Wanted: 2,000 spindles a year for a hand-set clamping bolt. The spindle pulls the bolt's body up through a collar, and first pushes out four balls that open its jaws.

Depths are below the collar's top face, on which the spindle presses, at mid-grip. The body and its parts shift from there by 2.7 mm up to 3.9 mm down.

- Body: M8 x 1.25 thread from 18 to 38 deep, 8.2 mm hole above it, 6 mm bore below 40.5
- Balls: 3 mm, 44.6 deep; centres held 4.45 mm off axis from 2.7 up to 2.5 down, and free to move in by 0.6 mm at 3.9 down
- Two 2.5 mm cross pins, 6.5 deep and 4.4 mm off axis, must stop the spindle at 3.9 down
- Collar top: 18 mm across, with a 10 x 14.8 mm hole
- Turned by fingers, then by a 6 mm hex key (ISO 2936) with 10 Nm; pull 4 kN
- Above the collar: 16 mm high and 25 mm across at most
- Oily, with welding dust

One piece turned from quenched and tempered 42CrMo4 bar saves a joint between wheel and screw, which would have to carry the 4 kN and the thread's torque. The wheel is 22.5 mm across and 14 mm high, knurled for the fingers, with a hexagon socket 6.1 mm across flats and 6 mm deep.

Under it the shaft is 6 mm, which clears the pins by 0.15 mm and carries 4 kN at 141 MPa. A 45° shoulder leads from there to the 8 mm thread diameter. It overlaps the pins by 0.85 mm and so stops the spindle.

Below the thread comes a plain 5.9 mm stem. The balls rest on it through the whole grip, and a cylinder gives them no way to push the spindle back. It ends in a 90° cone, which lets them in when the spindle is backed out. Balls roll on this end, so the tip is induction-hardened and ground, clear of the thread.

CAD program (build123d, mm):

```python
"""Spindle, at mid-grip. Z points up from the tip of the body's nose; the collar's top face, from which the brief gives depths, is at Z = 53 (WHEEL_Z)."""

from math import cos, radians, sin, sqrt, tan
from build123d import *

TABLE_HOLE, TABLE_MOUTH_R = 16, 2
GRIP_MAX = 38.1
LEDGE_Z = 5
SEAT_X = 4.5  # from the axis to the flat seat behind each jaw, in the body
ROOT_R = 0.5
BORE_D, DRILL_POINT = 6, 140
THREAD_D = 8
BALL_D = 3
BALL_Z = 8.4
PIN_D = 2.5
PIN_Z, PIN_GAP = 46.5, 0.15  # the pins lie on both sides of the spindle and clear of it
JAW_D = 15.8
LIP_Z = 5.45
TILT = 16
HEEL_H = 1.3  # the jaw rocks on the top of its heel; HEEL_H and LIP_Z are heights above the body's ledge with the jaw folded, and JAW_OUT tilts it out
KNURL_D, KNURL_TEETH, KNURL_ROW, KNURL_H, KNURL_TIP = 22.5, 60, 0.9, 0.35, 0.1
COLLAR_Z = 44.7
COLLAR_H = 8.3
HUB_D = 18
TOP, WHEEL_Z, WHEEL_R = 67, COLLAR_Z + COLLAR_H, 1.5
WAIST_Z, WAIST_D, WAIST_R = (WHEEL_Z + TOP) / 2, 20.5, 1
HEX_AF, HEX_MOUTH = 6.1, 7.2  # socket as in ISO 4762, for an ISO 2936 key of 6
HEX_H, PILOT_H = 6, 7
STEM_D, TIP_D, CONE_ANGLE = BORE_D - 0.1, 3, 45
CENTRE_D = 1.8  # centre hole of 60 degrees
THREAD_FROM = 21
THREAD_LEAD = (THREAD_D - STEM_D) / 2
SHAFT_D = 6  # the pins lie beside this slim length, and the 45 degree shoulder under it meets their flanks
STOP_H = (THREAD_D - SHAFT_D) / 2
JAW_OUT = Pos(SEAT_X, 0, LEDGE_Z + HEEL_H) * Rot(0, TILT, 0) * Pos(-SEAT_X, 0, -HEEL_H)
LIP = (JAW_OUT * Pos(JAW_D / 2, 0, LIP_Z)).position
FACE_APEX = LIP.X + LIP.Z
STACK_Z = round(FACE_APEX - TABLE_HOLE / 2 - TABLE_MOUTH_R * (2 - sqrt(2)), 1)  # underside of the clamped stack
FOLD_SPARE = 0.2
UP = STACK_Z + GRIP_MAX - COLLAR_Z
CONE_Z = BALL_Z - UP  # the balls are on the stem over the whole grip
TIP_Z = CONE_Z - (STEM_D - TIP_D) / 2 / tan(radians(CONE_ANGLE))
BALL_X = (STEM_D + BALL_D) / 2
BALL_ON_JAW = (JAW_OUT.inverse() * Pos(BALL_X, 0, BALL_Z)).position
BALL_TRAVEL = BALL_X - BALL_ON_JAW.X
RELEASE = round(UP + BALL_D / 2 * tan(radians(CONE_ANGLE / 2)) + BALL_TRAVEL / tan(radians(CONE_ANGLE)) + FOLD_SPARE, 1)
PIN_Y = (SHAFT_D + PIN_D) / 2 + PIN_GAP
STOP_Z = PIN_Z + PIN_Y - THREAD_D / 2 - PIN_D / sqrt(2) - RELEASE


def point_h(d, angle=DRILL_POINT):
    return d / 2 / tan(radians(angle / 2))


def corner(sketch, x, y):
    return sketch.vertices().sort_by_distance((x, y))[0]


def diamonds(middle, rows):
    """A drum of knurl pyramids, so many rows to each side of its middle; the turned diameter blunts their tips."""
    def point(i, j):
        r = KNURL_D / 2 + (-KNURL_H if (i + j) % 2 else KNURL_TIP)
        return r * cos(radians(i * 180 / KNURL_TEETH)), r * sin(radians(i * 180 / KNURL_TEETH)), middle + j * KNURL_ROW

    flanks = [[point(i, j), point(i + a, j), point(i, j + b)] for j in range(-rows, rows + 1) for i in range(j % 2, 2 * KNURL_TEETH, 2)
              for a in (-1, 1) for b in (-1, 1) if abs(j + b) <= rows]
    ends = [[point(i, j) for i in range(2 * KNURL_TEETH)] for j in (-rows, rows)]
    return Solid(Shell([Face(Wire.make_polygon(points)) for points in flanks + ends]))


knurl = diamonds(WAIST_Z, 8)
with BuildPart() as spindle:
    with BuildSketch(Plane.XZ) as wheel:
        Polygon((0, WHEEL_Z), (KNURL_D / 2, WHEEL_Z), (KNURL_D / 2, TOP), (HEX_MOUTH / 2, TOP), (HEX_AF / 2, TOP - (HEX_MOUTH - HEX_AF) / 2),
                (HEX_AF / 2, TOP - PILOT_H), (0, TOP - PILOT_H - point_h(HEX_AF)), align=None)
        fillet(wheel.vertices().group_by(Axis.X)[-1], WHEEL_R)
        with Locations((WAIST_D / 2 + WAIST_R, WAIST_Z)):
            Circle(WAIST_R, mode=Mode.SUBTRACT)
    revolve()
    with BuildSketch(Plane.XY.offset(TOP)):
        RegularPolygon(HEX_AF / 2, 6, major_radius=False)
    extrude(amount=-HEX_H, mode=Mode.SUBTRACT)
    add(knurl, mode=Mode.INTERSECT)
    with BuildSketch(Plane.XZ) as shank:
        Polygon((0, TIP_Z + point_h(CENTRE_D, 60)), (CENTRE_D / 2, TIP_Z), (TIP_D / 2, TIP_Z), (STEM_D / 2, CONE_Z), (STEM_D / 2, THREAD_FROM),
                (THREAD_D / 2, THREAD_FROM + THREAD_LEAD), (THREAD_D / 2, STOP_Z), (SHAFT_D / 2, STOP_Z + STOP_H), (SHAFT_D / 2, WHEEL_Z),
                (HUB_D / 2, WHEEL_Z), (0, WHEEL_Z + WHEEL_R), align=None)
        fillet([corner(shank, SHAFT_D / 2, z) for z in (STOP_Z + STOP_H, WHEEL_Z)], ROOT_R)
    revolve()

result = spindle.part
```
